- Operator's desk across the front of a cart, 654 wide. Measured from the line where the desk starts to slope, at deck level.
- The deck ends 50.5 behind that line.
- Side flanges carry the slope, at 27°, to a front face 162 ahead. They have M4 threads 20 and 160 down the slope, 305 either side of centre.
- A frame rail's face stands 160 ahead, its M6 slot 141 below deck level; the posts at its ends, 305 from centre, have upright slots. A cabinet starts 198 below.
- Holds, in 22 mm panel holes: two start buttons that one hand can't press together, a reset, an emergency stop with a 60 mm disc, and four spare places.
- Holds a touch panel with a 99 x 123 body and a 126 x 146 bezel.
- Takes the slap of a hand on the stop. 20 a year.

One sheet can be deck edge, desk and front face, so I fold it twice and leave its ends open; the side flanges close them. Two millimetres of mild steel, backed at both sides and along the rail, stand a slap on the stop button. It is laser-cut and powder coated.

The start buttons sit 260 either side of centre, 520 apart, far beyond one hand's span. One arm can still press both, with hand and elbow: their 30 mm knobs leave 490 between them, 60 short of the 550 that ISO 13851 asks of unshielded buttons. So I ask the buttons' designer for a fixed hood on each start button, 100 wide and 80 along the slope, clamped under its bezel and open only towards the operator, with its roof 60 above the foot on which the bezel stands: that leaves 31 over the knob, room for fingers but not for an elbow, and 3 to a 30 mm bezel in a spare hole. A 4 mm peg under the hood's foot enters a 4.5 hole in the desk, 30 up the slope from the button, so that nobody can turn the opening aside. Until both hoods are on, the start buttons mustn't be put to use. The touch panel takes the middle, in a 100 x 124 cut-out. Reset and stop flank it at 115 and 120, which leaves the stop's 60 mm disc 17 mm clear of the bezel. The four spare holes lie above and below the start buttons, 58 mm away. All eight panel holes are 22.5.

The front face ends 196 down, 2 mm above the cabinet. Four M4 screws hold the slope and four M6 the front. The rear edge stands 1 mm off the deck.

The model, in CadQuery:

```python
"""Console. x runs forward from the cart's rear, y from its centre and z up from the floor; the line where the desk starts to slope lies at x = 1188, z = 884."""

import math
import cadquery as cq

LENGTH, FRAME_Y, SHEET, BEND_R = 1350, 325, 2, 2
SKIN_Y = FRAME_Y + SHEET
BAR = 40
LEG_Y = FRAME_Y - BAR / 2
FRONT_X = 1138
TOP_Z = 743
DECK_Z = 884
SLOPE_X, FASCIA_Z = 1188, (688, 802)
SLOPE = math.degrees(math.atan2(DECK_Z - FASCIA_Z[1], LENGTH - SLOPE_X))
CLEAR = {2.5: 2.9, 3: 3.4, 4: 4.5, 5: 5.5, 6: 6.6, 8: 9, 12: 13}


def grid(xs, ys):
    return [(x, y) for x in xs for y in ys]


def both(v, middle=0):
    return (middle - v, middle + v)


def bend(x, z):
    """Selects the edge across the console nearest to x, z."""
    return cq.selectors.NearestToPointSelector((x, 0, z))


END = cq.Plane.named("YZ", origin=(LENGTH, 0, 0))  # y and z as drawn; its normal points to +x
FASCIA_Y = (*both(LEG_Y), *both(LEG_Y / 3))
DESK = cq.Plane(
    origin=(SLOPE_X, 0, DECK_Z),
    xDir=(LENGTH - SLOPE_X, 0, FASCIA_Z[1] - DECK_Z),
    normal=(DECK_Z - FASCIA_Z[1], 0, LENGTH - SLOPE_X),
)  # the console's slope: x runs down it
DESK_SCREWS = grid((20, 160), both(LEG_Y))
START_BUTTONS, RESET_BUTTON, STOP_BUTTON, SPARE_HOLES = grid([80], both(260)), (80, -115), (80, 120), grid((22, 138), both(260))
HOOD_PEGS = grid([50], both(260))  # a peg here keeps each start button's hood from turning
SCREEN_AT = (79, 0)

shift, outer = SHEET * math.tan(math.radians(SLOPE / 2)), BEND_R + SHEET
knee = SHEET * math.tan(math.radians(45 - SLOPE / 2))

skin = (
    cq.Workplane("XZ")
    .polyline([
        (FRONT_X + 0.5, DECK_Z),
        (SLOPE_X, DECK_Z),
        (LENGTH, FASCIA_Z[1]),
        (LENGTH, FASCIA_Z[0]),
        (LENGTH - SHEET, FASCIA_Z[0]),
        (LENGTH - SHEET, FASCIA_Z[1] - knee),
        (SLOPE_X - shift, DECK_Z - SHEET),
        (FRONT_X + 0.5, DECK_Z - SHEET),
    ])
    .close()
    .extrude(SKIN_Y, both=True)
)
skin = skin.edges(bend(SLOPE_X, DECK_Z) + bend(LENGTH, FASCIA_Z[1])).fillet(outer)
skin = skin.edges(
    bend(SLOPE_X - shift, DECK_Z - SHEET) + bend(LENGTH - SHEET, FASCIA_Z[1] - knee)
).fillet(BEND_R)

fascia_holes = (
    cq.Workplane(END)
    .pushPoints(grid(FASCIA_Y, [TOP_Z]))
    .circle(CLEAR[6] / 2)
    .extrude(-2 * SHEET)
)
desk_screw_holes = (
    cq.Workplane(DESK)
    .pushPoints([*DESK_SCREWS, *HOOD_PEGS])
    .circle(CLEAR[4] / 2)
    .extrude(2 * SHEET, both=True)
)
button_holes = (
    cq.Workplane(DESK)
    .pushPoints([*START_BUTTONS, RESET_BUTTON, STOP_BUTTON, *SPARE_HOLES])
    .circle(22.5 / 2)
    .extrude(2 * SHEET, both=True)
)
screen_opening = (
    cq.Workplane(DESK)
    .center(*SCREEN_AT)
    .rect(2 * 50, 2 * 62)
    .extrude(2 * SHEET, both=True)
    .edges(cq.selectors.ParallelDirSelector(DESK.zDir))
    .fillet(2)
)

result = skin.cut(fascia_holes).cut(desk_screw_holes).cut(button_holes).cut(screen_opening)
```
